This cover closes the pulley end of a Roots blower, holds the oil for its bearings and lets the drive shaft out. We build 400 a year. Datum: joint face z 0, outward positive; x from midway between the shafts, y up.

- Side plate: flat oval rim at z −0.4, behind a card gasket squeezed to 0.4 mm, 80 to 107 mm radius about x ±59; M8 screws reach 12.6 mm in at (±138.9, ±79.9), (0, ±113); 6 mm dowels stand out 7.6 mm at (±153, 34.2).
- Inside: 148 mm slingers at x ±67.5, up to z 33; a bolt head at x 67.5, up to z 47.
- Drive shaft at x −67.5: 50 mm sleeve, 2000 rpm, lip seal 50 × 72 × 8.
- Plugs: M16 × 1.5 breather and drain, M24 × 1.5 sight glass.
- Room: pulley from z 109, base at y −275.

Oil: 1.7 litres, level at y −60, room pressure. The motor stands at −x. Damp plant rooms.

Oil volume and the shaft exit decide this shape. A plain oval of this depth would hold only about 0.4 litres below the oil level. The sump therefore hangs to 200 mm below the shafts, and the cover stays 66 mm deep, plus a 4 mm boss.

The sump reaches below the joint's opening, so the inside needs a core: a sand casting in grey iron, with 9 mm walls and 1.5° draft.

- **Shaft exit:** the 9 mm wall takes the 8 mm seal, pressed in from inside. The boss adds the shoulder behind it, with a 53 mm hole that clears the sleeve by 1.5 mm. The seat is bored in the chucking that faces the joint, so it stands square to it. Two 6.15 mm holes over the dowels centre the seal on the shaft. The pitch of the dowels and that of the holes can each be 0.05 mm out, 0.1 mm together. Holes of 6.05 mm might not go on, as the largest dowel, 6.012 mm, would leave only 0.038 mm of play; 6.15 mm leaves 0.138 mm, and the seal's lip follows the small offset.
- **Screws:** the holes are blind, 16.5 mm deep, and the lower ones leave 5.5 mm of iron before the sump.
- **Plugs:** raised pads give flat seats on the sloping walls. The sight glass is at oil level on the +x side, away from the motor.

The model, in FreeCAD:

```python
"""Drive cover."""

from math import cos, radians, sin, sqrt, tan
import FreeCAD as App
import Part
from FreeCAD import Vector

CENTRES = 135  # shaft spacing
AXES = [(-CENTRES / 2, 0), (CENTRES / 2, 0)]
OVAL = 118
DRAFT = 1.5
RIM_R = 107
EAR_CIRCLE_R, EAR_ANGLES, EAR_R, EAR_REACH = 113, (45,), 10, 15
PIN_R = 100
PIN_ANGLE = 20
PIN_D = 6
PIN_IN = 8
PIN_PLAY = 0.15  # the pitches of dowels and holes can differ by 0.1
SEAL = (50, 72, 8)
LEAD_IN = 1.2  # length of the lead-in at the seal's seat
LEAD_DEEP = LEAD_IN * tan(radians(30))
DRIVE_COVER = dict(depth=66, edge=9, boss=22, plug=37, far=1)
COVER_R, COVER_FLANGE_T = 102, 14
COVER_WALL = 9
SUMP_DEPTH, SUMP_CORNER, SUMP_BACK = 200, 30, 13
PAD_W, PAD_H, PLUG_SEAT_D = 38, 5, 30
PLUG_D = 16
GLASS_D = 24
OIL_LEVEL, GLASS_SEAT_D = -60, 35  # the sight glass is at +x, away from the motor
EXIT_BOSS_D, EXIT_BOSS_H, EXIT_D = 86, 4, 53  # the shaft seal sits behind the boss
COVER_TAP = (8, 6.8, 14.5, 16.5)
Z = Vector(0, 0, 1)


def on_oval(radius, angle):
    """A place on the right half round of an oval."""
    return OVAL / 2 + radius * cos(radians(angle)), radius * sin(radians(angle))


def round_oval(radius, angles):
    """Places (x, y, outward angle) at top, bottom and the given angles in each quarter."""
    right = [(*on_oval(radius, a), a) for a in sorted({s * a for a in angles for s in (1, -1)})] + [(0, radius, 90)]
    return right + [(-x, -y, a + 180) for x, y, a in right]


def pair(x, y):
    return [(-x, y), (x, y)]


EARS = [p[:2] for p in round_oval(EAR_CIRCLE_R, EAR_ANGLES)]
PINS = pair(*on_oval(PIN_R, PIN_ANGLE))


def outline(corners, z):
    """A rectangle at height z; the third number of each corner rounds it."""
    points = [Vector(x, y, z) for x, y, _ in corners]
    arcs = []
    for i, (_, _, radius) in enumerate(corners):
        back = (points[i - 1] - points[i]).normalize()
        on = (points[(i + 1) % len(points)] - points[i]).normalize()
        middle = points[i] + (back + on) * (radius * (1 - 1 / sqrt(2)))
        arcs.append((points[i] + back * radius, middle, points[i] + on * radius))
    edges = []
    for i, arc in enumerate(arcs):
        edges.append(Part.Arc(*arc).toShape())
        edges.append(Part.LineSegment(arc[2], arcs[(i + 1) % len(arcs)][0]).toShape())
    return Part.Wire(edges)


def slot(radius, z):
    """An oval at height z."""
    x = OVAL / 2
    return Part.Wire([
        Part.LineSegment(Vector(-x, -radius, z), Vector(x, -radius, z)).toShape(),
        Part.Arc(Vector(x, -radius, z), Vector(x + radius, 0, z), Vector(x, radius, z)).toShape(),
        Part.LineSegment(Vector(x, radius, z), Vector(-x, radius, z)).toShape(),
        Part.Arc(Vector(-x, radius, z), Vector(-x - radius, 0, z), Vector(-x, -radius, z)).toShape(),
    ])


def tapered(section, start, end):
    """A drafted solid; section(inset, z) draws its outline."""
    inset = abs(end - start) * tan(radians(DRAFT))
    return Part.makeLoft([section(0, start), section(inset, end)], True, True)


def turned(*corners):
    """A section of (radius, height) corners, revolved about z."""
    points = [Vector(r, 0, z) for r, z in corners]
    return Part.Face(Part.makePolygon(points + points[:1])).revolve(Vector(0, 0, 0), Z, 360)


def tapped(thread, core, thread_depth, drill_depth):
    """A blind tapped hole above z = 0."""
    return turned((0, 0), (thread / 2, 0), (thread / 2, thread_depth), (core / 2, thread_depth), (core / 2, drill_depth), (0, drill_depth))


def lobe(radius, reach, z=0, flare=12):
    """Outline of a round boss, flaring into the wall that lies within reach."""
    x, y = radius * sin(radians(flare)), radius * cos(radians(flare))
    wide = y + (reach + x) * tan(radians(flare))
    a, b = Vector(-reach, -wide, z), Vector(x, -y, z)
    c, d = Vector(x, y, z), Vector(-reach, wide, z)
    return Part.Wire([
        Part.LineSegment(a, b).toShape(),
        Part.Arc(b, Vector(radius, 0, z), c).toShape(),
        Part.LineSegment(c, d).toShape(),
        Part.LineSegment(d, a).toShape(),
    ])


def ear(start, end):
    return tapered(lambda inset, z: lobe(EAR_R - inset, EAR_REACH - inset, z), start, end)


def placed(shape, places):
    """Copies of a shape at (x, y, outward angle)."""
    return [shape.rotated(Vector(0, 0, 0), Z, a).translated(Vector(x, y, 0)) for x, y, a in places]


def rim():
    """The flange at the joint between side plate and cover."""
    joint = tapered(lambda inset, z: slot(RIM_R - inset, z), COVER_FLANGE_T, 0)
    return joint.fuse(placed(ear(COVER_FLANGE_T, 0), round_oval(EAR_CIRCLE_R, EAR_ANGLES))).removeSplitter()


def lead_in(d, z, way=-1):
    """Corners of a bore's mouth at z; the bore runs on that way."""
    return [(d / 2 + LEAD_DEEP, z), (d / 2, z + way * LEAD_IN)]


def cup(grow, start, end, edge):
    """A cover's shape, round above and a square sump below, grown all round."""
    def section(inset, z):
        g = grow - inset
        half, top, bottom = OVAL / 2 + COVER_R + g, COVER_R + g, -SUMP_DEPTH - g
        return outline([(-half, bottom, SUMP_CORNER + g), (half, bottom, SUMP_CORNER + g), (half, top, top), (-half, top, top)], z)

    solid = tapered(section, start, end)
    return solid.makeFillet(edge, [e for e in solid.Edges if abs(e.CenterOfMass.z - end) < 0.001])


def ports(plug, far, **_):
    """Breather, drain and sight glass: the spot face, its outward direction and diameter, and the thread's."""
    return [(Vector(0, COVER_R + 1, plug), Vector(0, 1, 0), PLUG_SEAT_D, PLUG_D),
            (Vector(0, -SUMP_DEPTH - 1, plug), Vector(0, -1, 0), PLUG_SEAT_D, PLUG_D),
            (Vector(far * (OVAL / 2 + COVER_R + 1), OIL_LEVEL, plug), Vector(far, 0, 0), GLASS_SEAT_D, GLASS_D)]


def cover_body(depth, edge, boss, plug, far):
    """An oil cover's outside, with its joint face on z = 0."""
    grown = cup(PAD_H - 0.5, SUMP_BACK, depth - 1, edge)
    pads = []
    for seat, out, _, _ in ports(plug, far):
        pad = Part.Face(lobe(PAD_W / 2, plug, -COVER_WALL, flare=DRAFT)).extrude(Vector(0, 0, 2 * COVER_WALL))
        turn = App.Rotation(Z, out.cross(Z), out, "ZXY")
        pads.append(grown.common(pad.transformed(App.Placement(seat, turn).toMatrix())))

    # the inner end of each boss is buried in the wall and stays sharp
    solid = ear(COVER_FLANGE_T, boss)
    solid = solid.makeFillet(2, [e for e in solid.Edges if abs(e.CenterOfMass.z - boss) < 0.001 and e.CenterOfMass.x > -EAR_REACH + 1])
    bosses = placed(solid, [p for p in round_oval(EAR_CIRCLE_R, EAR_ANGLES) if p[1] > 0])

    body = rim().fuse(cup(0, SUMP_BACK, depth, edge)).removeSplitter()
    body = body.fuse(pads).removeSplitter()
    return body.fuse(bosses).removeSplitter()


def cover_room(depth, edge, **_):
    room = cup(-COVER_WALL, SUMP_BACK + COVER_WALL, depth - COVER_WALL, max(edge - COVER_WALL, 5))
    mouth = Part.Face(slot(COVER_R - COVER_WALL, 0)).extrude(Vector(0, 0, SUMP_BACK + COVER_WALL))
    return room.fuse(mouth).removeSplitter()


def cover(body, sizes):
    shell = body.cut(cover_room(**sizes))
    tap = tapped(*COVER_TAP)
    for x, y in EARS:
        shell = shell.cut(tap.translated(Vector(x, y, 0)))
    for x, y in PINS:
        shell = shell.cut(Part.makeCylinder((PIN_D + PIN_PLAY) / 2, PIN_IN + 1, Vector(x, y, 0)))
    for seat, out, seat_d, d in ports(**sizes):
        shell = shell.cut(Part.makeCylinder(seat_d / 2, PAD_H, seat, out))
        shell = shell.cut(Part.makeCylinder(d / 2, 2 * COVER_WALL, seat, out * -1))
    return shell


def drive_cover_body():
    body = cover_body(**DRIVE_COVER)
    exit_boss = Part.makeCone(EXIT_BOSS_D / 2 + 1, EXIT_BOSS_D / 2, EXIT_BOSS_H + 1, Vector(*AXES[0], DRIVE_COVER["depth"] - 1))
    return body.fuse(exit_boss).removeSplitter()


EXIT_BORE = [*lead_in(SEAL[1], -COVER_WALL, 1), (SEAL[1] / 2, 0), (EXIT_D / 2, 0), (EXIT_D / 2, EXIT_BOSS_H)]

shell = cover(drive_cover_body(), DRIVE_COVER)
exit_bore = turned((0, -COVER_WALL), *EXIT_BORE, (0, EXIT_BOSS_H))
shell = shell.cut(exit_bore.translated(Vector(*AXES[0], DRIVE_COVER["depth"])))

result = shell.removeSplitter()
Part.show(result)
```
